Design the pedal rail that sets a pitching machine's speed. Datum: the pedal's pivot, an M10 bolt across the rail.

- A 16 mm square foot bar crosses at 463 mm and is welded on. It starts at this rail and runs out to one side.
- The spring's bracket straddles the rail, with 18 mm between its cheeks, and is held by a 6 mm cross pin. Anchoring it from 190 to 440 mm covers the speed range; we want at least eight even steps.
- Across the rail the spring pulls 180 N at 190 mm, 210 N at 265 mm and 260 N at 440 mm.
- The foot's load also twists the rail by up to 54 N·m.
- A plug enters the pivot end by 9 mm.

The pedal's second rail is similar but square-ended, and the welder must not be able to confuse the two. Outdoors; 4,000 a year.

The bracket leaves 18 mm, so a 16 mm square tube runs between its cheeks with 1 mm each side. Flat sides also give the pin square seats.

Eleven 6.6 mm holes at 25 mm pitch cover 190 to 440 mm. Bending is worst near 265 mm: 210 x 265 x 198 / 463 = 24 N·m, about 70 MPa with 1.5 mm walls and the hole taken off. The foot's twist adds about 87 MPa of shear. S355 carries both.

The far end is mitred at 45 degrees to the foot bar. The mitre closes the bar's end, and it makes this rail differ from the square-ended one, so a swap shows in the jig. The pivot end runs 16 mm past the centre of the 10.3 mm bolt hole, enough for the plug to stop short of the bolt.

The tube is sawn, drilled through both walls in one jig, welded and powder-coated.

The part in CadQuery (millimetres):

```python
"""Setting rail."""

import math

import cadquery as cq

WALL = 1.5
M6_HOLE = 6.6
M10_HOLE = 10.3
RAIL = 16
RAIL_R = 2.5
RAIL_NOSE = 16
PEDAL_L = 471
MITRE = 45  # between setting rail and foot bar: each rail fits its own place only
SETTINGS = [190 + 25 * k for k in range(11)]


def square_bar(side, corner, start, end):
    return (
        cq.Workplane("YZ", origin=(start, 0, 0))
        .rect(side, side)
        .extrude(end - start)
        .edges("|X")
        .fillet(corner)
    )


def square_tube(side, corner, start, end):
    bore = square_bar(side - 2 * WALL, corner - WALL, start, end)
    return square_bar(side, corner, start, end).cut(bore)


pivot_hole = cq.Workplane("XZ").circle(M10_HOLE / 2).extrude(RAIL, both=True)
setting_holes = (
    cq.Workplane("XZ")
    .pushPoints([(-x, 0) for x in SETTINGS])
    .circle(M6_HOLE / 2)
    .extrude(RAIL, both=True)
)

mitre_x = RAIL / 2 - PEDAL_L
mitre_run = RAIL * math.tan(math.radians(MITRE))
mitre_waste = (
    cq.Workplane("XY")
    .polyline(
        [
            (mitre_x - mitre_run, -RAIL),
            (mitre_x + mitre_run, RAIL),
            (mitre_x - mitre_run, RAIL),
        ]
    )
    .close()
    .extrude(RAIL, both=True)
)

result = (
    square_tube(RAIL, RAIL_R, -PEDAL_L, RAIL_NOSE)
    .cut(pivot_hole)
    .cut(setting_holes)
    .cut(mitre_waste)
)
```
